The stator core of a small 12-slot, 14-pole gimbal motor is a stack 8 mm high, made of 23 of these sheets, all of one outline. Design the sheet.

- It fits a hub of 24.95 mm with one flat, 12.0 mm from the axis, which sets the core's angle and helps to take 0.25 N m.
- The magnets turn outside it, their inner faces at a radius of 26.5 mm. The air gap should be about 0.5 mm.
- Each of the 12 teeth carries up to 44 µWb, half of which returns each way round the core, at up to 56 Hz.
- Each tooth takes 200 turns of 0.3 mm wire, laid in through the slot openings over 0.2 mm of insulation.
- Sheets must reach the winder as an aligned stack that needs no handling one by one.
- 69,000 sheets a year.

At 69,000 a year, a progressive die beats cutting each outline. The sheet is 0.35 mm electrical steel.

The flux sets the iron. A tooth 3.2 mm wide runs at 44 / (3.2 × 8.05) = 1.7 T, near the steel's knee, and the 2 mm yoke at about 1.4 T. Wider teeth would take room from the copper. The outside is 52 mm, which leaves the 0.5 mm gap.

The tooth tips are 1.6 mm thick in the middle and spread until 1.5 mm stays open between them. With insulation on both sides, 1.1 mm is left for the wire. Slot corners have a 0.3 mm radius.

The bore is 25 mm with a flat at 12.05, an easy fit for bonding. Four half-sheared pegs, 1 mm across and 0.2 high, stand at tooth roots. Each grips the pit in the next sheet by 0.01 mm, so the sheets leave the die stacked and in line. If every sheet had pegs, though, each core would also lock onto the one before and the die would deliver an endless bar. So a counted punch in the die pierces the four peg places right through, 1 mm across, in the first sheet of every 23: that sheet grips nothing below it, and its holes still hold the pegs of the second. The program builds both forms; its result is the sheet with pegs, 22 to a core.

The part in build123d (millimetres):

```python
"""Lamination."""

import math
from build123d import *

SLOTS = 12
STATOR_D = 52
SHEET_T = 0.35
STATOR_BORE = 25
STATOR_FLAT = 12.05  # from the axis; it clocks the core and carries its torque
YOKE_D = 29
TOOTH_W = 3.2
TIP_X = 24.4  # underside of a tooth's tip, from the axis
SLOT_OPENING = 1.5
PUNCH_R = 0.3  # corners of the slots
PEGS, PEG_X = 4, 13.8  # half-sheared at the root of every third tooth; they lock each sheet into the one before
PEG_D, PEG_H, PEG_GRIP = 1, 0.2, 0.01


def polar(radius, angle, z=0):
    return Vector(radius * math.cos(math.radians(angle)), radius * math.sin(math.radians(angle)), z)


PEG_PLACES = [polar(PEG_X, 360 / SLOTS + k * 360 / PEGS) for k in range(PEGS)]


def core_outline():
    """Yoke and twelve T-shaped teeth; one tooth points along x."""
    with BuildSketch() as core:
        with PolarLocations(0, SLOTS):
            Rectangle(STATOR_D / 2, TOOTH_W, align=(Align.MIN, Align.CENTER))
        with PolarLocations(TIP_X, SLOTS):
            Rectangle(STATOR_D / 2 - TIP_X + 1, 2 * TIP_X * math.tan(math.pi / SLOTS) - 1, align=(Align.MIN, Align.CENTER))
        with PolarLocations(TIP_X, SLOTS, start_angle=180 / SLOTS):
            Rectangle(STATOR_D / 2 - YOKE_D / 2, SLOT_OPENING, mode=Mode.SUBTRACT)
        Circle(YOKE_D / 2)
        Circle(STATOR_D / 2, mode=Mode.INTERSECT)
        fillet([v for v in core.vertices() if math.hypot(v.X, v.Y) < STATOR_D / 2 - 0.1], PUNCH_R)
    return core.sketch


with BuildPart() as sheet:
    with BuildSketch(mode=Mode.PRIVATE) as bore:
        Circle(STATOR_BORE / 2)
        with Locations((STATOR_FLAT, 0)):
            Rectangle(STATOR_BORE, STATOR_BORE, align=(Align.MIN, Align.CENTER), mode=Mode.SUBTRACT)
    with BuildSketch():
        add(core_outline())
        add(bore.sketch, mode=Mode.SUBTRACT)
    extrude(amount=SHEET_T)
    blank = sheet.part  # as yet without pegs and pits
    with BuildSketch():  # pegs below
        with Locations(PEG_PLACES):
            Circle((PEG_D + PEG_GRIP) / 2)
    extrude(amount=-PEG_H)
    with Locations([p + (0, 0, SHEET_T) for p in PEG_PLACES]):  # their pits above
        Hole(PEG_D / 2, depth=PEG_H)

with BuildPart() as first_sheet:  # of every 23: a counted punch pierces its peg places, so that it grips no core below
    add(blank)
    with Locations(PEG_PLACES):
        Hole(PEG_D / 2)

result = sheet.part  # the other 22
```
